Between a robot's reducer and its output bearing stands a ring that must keep the two concentric; 600 are needed a year. Heights are from the underside of the reducer's fixed gear ring, which is 110 mm across and 20 high, with twelve M5 holes on a 100 mm circle. The bearing's outer ring rests at height 39: it is 120 mm across, has an 88 mm pilot reaching 2.5 mm down, and takes twelve M4 on a 112 mm circle, midway between the M5. An 80 mm gear cup turns inside, in oil. The pedestal's top face lies at height 3. The arm's underside passes at height 22, with a 121.5 mm bore that turns round this part. Tilt reaches 490 N m. The ring shows between pedestal and arm, and should carry a reference mark for the arm's zero.

Two round seats must share one axis, so this is a turned part, with the 110 mm and 88 mm bores cut in one chucking. C45 matches the steel rings it joins, so heat doesn't loosen their fits. The flat joints at heights 20 and 39 have no grooves for seals: liquid gasket, spread on both at assembly, keeps the oil in.

The body is 120 mm across, which leaves 0.75 mm to the arm's turning bore. Below the arm it widens to a 124 mm skirt from height 3.3 to 17, which closes the view and stays 0.3 mm clear of the pedestal.

Twelve M5 screws pass down through the gear ring, with heads sunk 8 mm so that the bearing can sit flat above them; 11 mm of steel stays under each. The M4 threads between them are 10.5 mm deep. At 490 N m the most loaded M4 carries 4 × 490 / (12 × 0.112) = 1.5 kN. A slot 3 mm wide and 1 mm deep in the skirt marks the zero.

CAD program (CadQuery, mm):

```python
"""J1 housing. Stands on the circular spline and carries the output bearing; its skirt is the ring between pedestal and arm. z = 0 is the spline's underside."""

import math
import cadquery as cq

LEAD_IN = 0.5
M4_PITCH = 0.7
M5_CLEAR = 5.5  # clearance hole
DECK_Z = 256
PLATE_SEAT_Z = 233
J1_FLANGE, J1_BOLTS = 110, 100  # size 32 cup-type component set, under a bearing of its own
ROLLER_RING_D = 120
ROLLER_RING_Z = (39, 60)
ROLLER_PILOT = 88
ROLLER_BOLTS = 112
SPLINE_W = 20
ADAPTER_T = 20
RING_D, RING_TOP_Z, RING_SEAM = 124, 270, 0.3
ZERO_MARK = (3, 1)
ZERO_MARK_H = 8
RING_LINE, RING_LINE_Z = 0.7, 260  # a fine groove round the ring


def tan(angle):
    return math.tan(math.radians(angle))


def tap_room(d, pitch, deep):
    """The room of a blind tapped hole, from z = 0 down."""
    core = round(d - pitch + 0.001, 1) / 2
    drilled = deep + 3 * pitch
    return (
        cq.Workplane("XZ")
        .polyline([
            (0, 0), (d / 2, 0), (d / 2, -deep), (core, -deep), (core, -drilled),
            (0, -drilled - core * tan(20)),  # the drill's point
        ])
        .close()
        .revolve(360, (0, 0, 0), (0, 1, 0))
        .val()
    )


SKIRT_Z, SKIRT_TOP, SKIRT_LINE = [z - PLATE_SEAT_Z - ADAPTER_T for z in (DECK_Z + RING_SEAM, RING_TOP_Z, RING_LINE_Z)]

rim, body, top = RING_D / 2, ROLLER_RING_D / 2, ROLLER_RING_Z[0]
flange, pilot = J1_FLANGE / 2, ROLLER_PILOT / 2
groove = rim - RING_LINE / 2

housing = (
    cq.Workplane("XZ")
    .polyline([
        # skirt with its groove
        (flange + LEAD_IN, SKIRT_Z), (rim, SKIRT_Z),
        (rim, SKIRT_LINE), (groove, SKIRT_LINE), (groove, SKIRT_LINE + RING_LINE), (rim, SKIRT_LINE + RING_LINE),
        (rim, SKIRT_TOP - LEAD_IN), (rim - LEAD_IN, SKIRT_TOP),
        # body
        (body, SKIRT_TOP), (body, top - LEAD_IN), (body - LEAD_IN, top),
        # seats of the bearing and the spline
        (pilot + LEAD_IN, top), (pilot, top - LEAD_IN), (pilot, SPLINE_W),
        (flange, SPLINE_W), (flange, SKIRT_Z + LEAD_IN),
    ])
    .close()
    .revolve(360, (0, 0, 0), (0, 1, 0))
)

housing = (
    housing.faces(">Z").workplane(origin=(0, 0, top))
    .polarArray(J1_BOLTS / 2, 0, 360, 12)
    .cboreHole(M5_CLEAR, 9, 8)
)

tap = tap_room(4, M4_PITCH, 10.5)
taps = (
    cq.Workplane("XY", origin=(0, 0, top))
    .polarArray(ROLLER_BOLTS / 2, 15, 360, 12)
    .eachpoint(lambda place: tap.moved(place), True)
)
housing = housing.cut(taps)

zero_mark = (
    cq.Workplane("XZ", origin=(0, rim, SKIRT_TOP))
    .slot2D(2 * ZERO_MARK_H, ZERO_MARK[0], 90)
    .extrude(ZERO_MARK[1])
)

result = housing.cut(zero_mark)
```
